An exoskeleton's elbow motor rides on the forearm. This housing holds its case and passes its torque to the forearm's bar.

Datum: elbow axis at the output face; x outward, z up the straight arm.

- Case: 98 mm across, x = 2.5 to 49. Six M4 holes, 9 mm deep, on an 84 mm circle in its back, two of them level with the axis; those two also hold a rear lid.
- Plugs enter the back in a 10 × 26 mm field centred at z = 22. The back needs air and reaches 60 °C.
- Bar: 16 × 5 mm, outer face at x = −32, running down from the axis. M4 holes at z = −61, −72, −86 and −100; the last two screws go on into a cuff.
- Stop parts sweep a 47.5 mm radius near x = 0.
- The upper arm's block, 50 mm wide, stands above the axis; the forearm bends 135° past it.
- Peak torque 25 N m, or 135 N at the wrist, 185 mm below the axis.
- Five a year.

A cup with a foot does the job: the cup takes the case, and the foot reaches inward under the stop parts to the bar. PETG stands the 60 °C, and the print starts on the cup's floor.

The bore is 98.3 mm. Most of the rim covers only 12 mm of the case, leaving the rest bare to shed heat; towards the foot it deepens to 46 mm. The floor is 3 mm thick, with a 62 mm opening for air and plugs. Metal sleeves round the six screws stop the plastic from creeping; at peak torque each screw sees about 99 N.

The foot starts 55 mm below the axis, 7.5 mm clear of the stop parts. It is 28 mm wide, so at full bend its corner passes the upper arm's block by 4 mm.

The bar is keyed in a slot 16.3 mm wide, 4.5 mm deep and 51 mm long. Wrist force puts about 14 N m on that key, or 8 MPa at its worse end with the direct push, before the screws help. Two screws hold in inserts; the two long ones clamp through 14 mm of foot from sunk seats.

The model, in build123d:

```python
"""Elbow pod. The origin is the shoulder's centre; the brief's datum lies at x = 97, z = -268, and the axes point the same way."""

import math
from build123d import *

ELBOW_Z, J4_FACE = -268, 97
CLEAR = {2.5: 2.9, 3: 3.4, 4: 4.5, 5: 5.5}
INSERT_L = {2.5: 4, 3: 5, 4: 6, 5: 8}
PRINT_PLAY = 0.5
PRINT_FIT = 0.3
ACT_D = 98
ACT_L = 49
REAR_PCD = 84
AIR_D = 62
AIR_X = 4
CRADLE_R = 54
WALL = 2.5
SCALLOP = [(0, 0), (-22, -15), (-35, -42)]  # from the crease: along, across
LUG_W = 26
LUG_END = 61
LUG_CORNER = 7
BAR_W = 16
BAR_T = 5
UPPER_BAR_X = 54
BAR_GAP = 1
LOWER_BAR_X = UPPER_BAR_X + BAR_T + BAR_GAP
POD_FLOOR = 3
POD_CREASE = 134
POD_BACK, HOOD_L = J4_FACE + ACT_L, 9
POD_LIMITER_D = 6
FOOT_W, FOOT_TOP, FOOT_END, FOOT_CHEEK = 28, -323, -374, 4.5
FOOT_SLOPE = [(76, FOOT_END), (134, -346), (134, -334), (142, -334), (POD_BACK, -330)]
FOOT_SCREWS = (-329, -340)
FOOT_GRIP = 14  # under the washers of the two screws that go on into the cuff
SADDLE_PITCH = 14
FORE_STRAP_ZS = (-361, -453)
HANGING = (Align.CENTER, Align.CENTER, Align.MAX)


def sin(degrees):
    return math.sin(math.radians(degrees))


def cos(degrees):
    return math.cos(math.radians(degrees))


def at(origin, z=(0, 0, 1), x=None):
    return Plane(origin, x_dir=x, z_dir=z).location


def circle_of(pcd, count, start=0):
    return [(pcd / 2 * cos(start + 360 * k / count), pcd / 2 * sin(start + 360 * k / count)) for k in range(count)]


def on(seat, points, z=0, turned=False):
    """Places on a seat's face, or turned over to look the other way."""
    return [seat * Pos(x, y, z) * Rot(180 * turned, 0, 0) for x, y in points]


REAR_HOLES = circle_of(REAR_PCD, 6, 30)
J4_CASE = at((J4_FACE, 0, ELBOW_Z), (-1, 0, 0), (0, 0, 1))
INWARD, OUTWARD = (-1, 0, 0), (1, 0, 0)


def bore(places, d, depth):
    """Flat-bottomed holes, down the z of each place."""
    with Locations(*places):
        Cylinder(d / 2, depth, align=HANGING, mode=Mode.SUBTRACT)


def insert_holes(places, d):
    bore(places, d + 1, INSERT_L[d] + 3)


def outline(points, radius=0, plane=Plane.XY):
    with BuildSketch(plane) as shape:
        Polygon(*points, align=None)
        if radius:
            fillet(shape.vertices(), radius)
    return shape.sketch


def cradle_plan(plane, waist, waist_at, tail, inset=0):
    """A cradle along its axis: a ring that runs into a waist toward -x, with a lug over the plug."""
    r, half = CRADLE_R - inset, waist / 2 - inset
    touch = math.degrees(math.atan2(half, waist_at) - math.acos(r / math.hypot(waist_at, half)))
    side = [(r * cos(touch), r * sin(touch)), (waist_at, half), (tail, half)]
    with BuildSketch(plane) as plan:
        Circle(r)
        Polygon(*side, *((x, -y) for x, y in reversed(side)), align=None)
        RectangleRounded(LUG_END - inset, LUG_W - 2 * inset, LUG_CORNER - inset, align=(Align.MIN, Align.CENTER))
    return plan.sketch


def scallop(plane, crease):
    """What a cradle leaves bare of its actuator, from the side."""
    curve = [(crease + along, across) for along, across in SCALLOP]
    with BuildSketch(plane) as cut:
        with BuildLine():
            ThreePointArc(*curve)
            Polyline(curve[2], (crease - 45, curve[2][1]), (crease - 45, 80), (crease, 80), curve[0])
        make_face()
    return cut.sketch


FORE_SCREW_ZS = [z + side * SADDLE_PITCH / 2 for z in FORE_STRAP_ZS for side in (1, -1)]
FOOT_INSERTS = [at((LOWER_BAR_X + BAR_T, 0, z), INWARD) for z in FOOT_SCREWS]
FOOT_SEATS = [at((LOWER_BAR_X + BAR_T + FOOT_GRIP, 0, z), OUTWARD) for z in FORE_SCREW_ZS[:2]]
POD_PLAN = Plane((0, 0, ELBOW_Z), x_dir=(0, 0, 1), z_dir=OUTWARD)


def hood_plan(plane, hollow=False):
    """The lug on the pod's rim."""
    with BuildSketch(plane) as plan:
        RectangleRounded(LUG_END, LUG_W, LUG_CORNER, align=(Align.MIN, Align.CENTER))
        if hollow:
            RectangleRounded(LUG_END - WALL, LUG_W - 2 * WALL, LUG_CORNER - WALL, align=(Align.MIN, Align.CENTER), mode=Mode.SUBTRACT)
        Circle(CRADLE_R - 2, mode=Mode.SUBTRACT)
    return plan.sketch


front, cheek = POD_CREASE + SCALLOP[2][0] + 1, LOWER_BAR_X + BAR_T - FOOT_CHEEK
with BuildPart() as pod:
    extrude(cradle_plan(POD_PLAN.offset(front), FOOT_W, -60, -62), POD_BACK + POD_FLOOR - front, dir=OUTWARD)
    extrude(scallop(Plane.XZ.shift_origin((0, 0, ELBOW_Z)), POD_CREASE), 2 * CRADLE_R, both=True, mode=Mode.SUBTRACT)
    extrude(outline([(cheek, FOOT_TOP), (cheek, FOOT_END), *FOOT_SLOPE, (POD_BACK, FOOT_TOP)], 0, Plane.XZ), FOOT_W / 2, both=True)
    # the forearm bar is keyed in a slot along the whole foot, under four screws
    with Locations((cheek, 0, FOOT_END)):
        Box(FOOT_CHEEK, BAR_W + PRINT_FIT, FOOT_TOP - FOOT_END, align=(Align.MIN, Align.CENTER, Align.MIN), mode=Mode.SUBTRACT)
    insert_holes(FOOT_INSERTS, 4)
    bore(FOOT_SEATS, CLEAR[4], FOOT_GRIP)
    with BuildSketch(Plane.YZ.offset(FOOT_SEATS[0].position.X)):
        with Locations((0, FOOT_END)):
            SlotCenterToCenter(2 * (FORE_SCREW_ZS[0] - FOOT_END), 9 + PRINT_PLAY, rotation=90)
    extrude(amount=ACT_L, mode=Mode.SUBTRACT)
    extrude(hood_plan(POD_PLAN.offset(POD_CREASE), hollow=True), HOOD_L, dir=INWARD)
    bore([J4_CASE], ACT_D + PRINT_FIT, ACT_L)
    bore(on(J4_CASE, REAR_HOLES, -ACT_L), POD_LIMITER_D, POD_FLOOR)
    bore([J4_CASE * Pos(AIR_X, 0, -ACT_L)], AIR_D, POD_FLOOR)

result = pod.part
```
